We need a support that holds a steering gearmotor upright over its wheel. Datum: the steering block's flat top, on the steering axis. The block has a boss 71.9 mm across and 14 high, and four M5 threads on an 89 circle at 45°. A plate with a 100.5 opening surrounds the joint.

The gearmotor's face lies 88 above the datum: 70 round, pilot 52 × 5, four M5 threads on a 62 circle at 45°. It weighs 1.5 kg and reacts 20 N m, 50 N m at peak.

A 6 mm cable leaves the hollow shaft inside, 42 above the datum, pointing to 180°. It swings 95° each way, then bends towards larger angles into a coil whose centre line closes to 45 radius. A 1 mm rubber trim will cover any edge that it can touch. The space is dry. 400 a year.

Apart from the way out for the cable, everything here is round, so I turn the stool from thick 6061-T6 tube. The 72 mm bore centres on the boss, and a 7 mm top ring bored to 52 centres the gearmotor. A 100 × 6 mm flange takes the lower screws.

The wall is 2.5 mm. That makes 77 mm outside and 79 with the trim, inside the 84 that the tightened coil leaves.

A milled window, 24 mm high from 31 above the datum, opens about 230° of the wall, because the cable swings through 190° and needs room to bend at either end. Both screw circles are drilled 7° off the window's middle, which turns the window towards the side that the cable bends to.

The remaining 130° of wall carries the whole steering torque. Its twist at 50 N m is to be tested.

CAD program (CadQuery, mm):

```python
"""Motor stool."""

import cadquery as cq

CLEARANCE = {3: 3.4, 4: 4.5, 5: 5.5, 6: 6.6, 8: 9}  # ISO 273 medium
LEAD_IN = 0.5
REDUCER_PILOT = 52
REDUCER_PCD = 62
BLOCK_BOSS_D = 72
STOOL_TOP, STOOL_D, STOOL_FLANGE_D, STOOL_FLANGE_T, STOOL_PCD, STOOL_LID = 468, 77, 100, 6, 89, 7
STOOL_TURN, STOOL_WINDOW_Z, STOOL_WINDOW_H, STOOL_WINDOW_TO = 7, 423, 24, 15.5  # the window is turned to the side that the cable bends to
DECK_Z = 380

STOOL_H = STOOL_TOP - DECK_Z
STOOL = [
    (BLOCK_BOSS_D / 2, 0), (STOOL_FLANGE_D / 2, 0), (STOOL_FLANGE_D / 2, STOOL_FLANGE_T), (STOOL_D / 2, STOOL_FLANGE_T), (STOOL_D / 2, STOOL_H),
    (REDUCER_PILOT / 2, STOOL_H), (REDUCER_PILOT / 2, STOOL_H - STOOL_LID), (BLOCK_BOSS_D / 2, STOOL_H - STOOL_LID)]


def is_outside_corner(edge):
    """True for all round edges but the two in the inside corners, under the lid and on the flange."""
    at_end = not 1 < edge.Center().z < STOOL_H - 1
    return at_end or edge.radius() > STOOL_D / 2 + 1 or edge.radius() < BLOCK_BOSS_D / 2 - 1


def make_motor_stool():
    body = (
        cq.Workplane("XZ")
        .polyline(STOOL)
        .close()
        .revolve(360, (0, 0, 0), (0, 1, 0))
        .edges("%CIRCLE")
        .filter(is_outside_corner)
        .chamfer(LEAD_IN)
    )

    # the wheel's cable swings in this window
    length = STOOL_FLANGE_D / 2 + STOOL_WINDOW_TO
    window = cq.Workplane("XY").box(length, STOOL_FLANGE_D, STOOL_WINDOW_H).translate(
        (STOOL_WINDOW_TO - length / 2, 0, STOOL_WINDOW_Z - DECK_Z))

    return (
        body.cut(window)
        .copyWorkplane(cq.Workplane("XY", origin=(0, 0, STOOL_FLANGE_T)))
        .polarArray(STOOL_PCD / 2, 45 - STOOL_TURN, 360, 4)
        .hole(CLEARANCE[5], STOOL_FLANGE_T)
        .copyWorkplane(cq.Workplane("XY", origin=(0, 0, STOOL_H)))
        .polarArray(REDUCER_PCD / 2, 45 - STOOL_TURN, 360, 4)
        .hole(CLEARANCE[5], STOOL_LID)
    )


result = make_motor_stool()
```
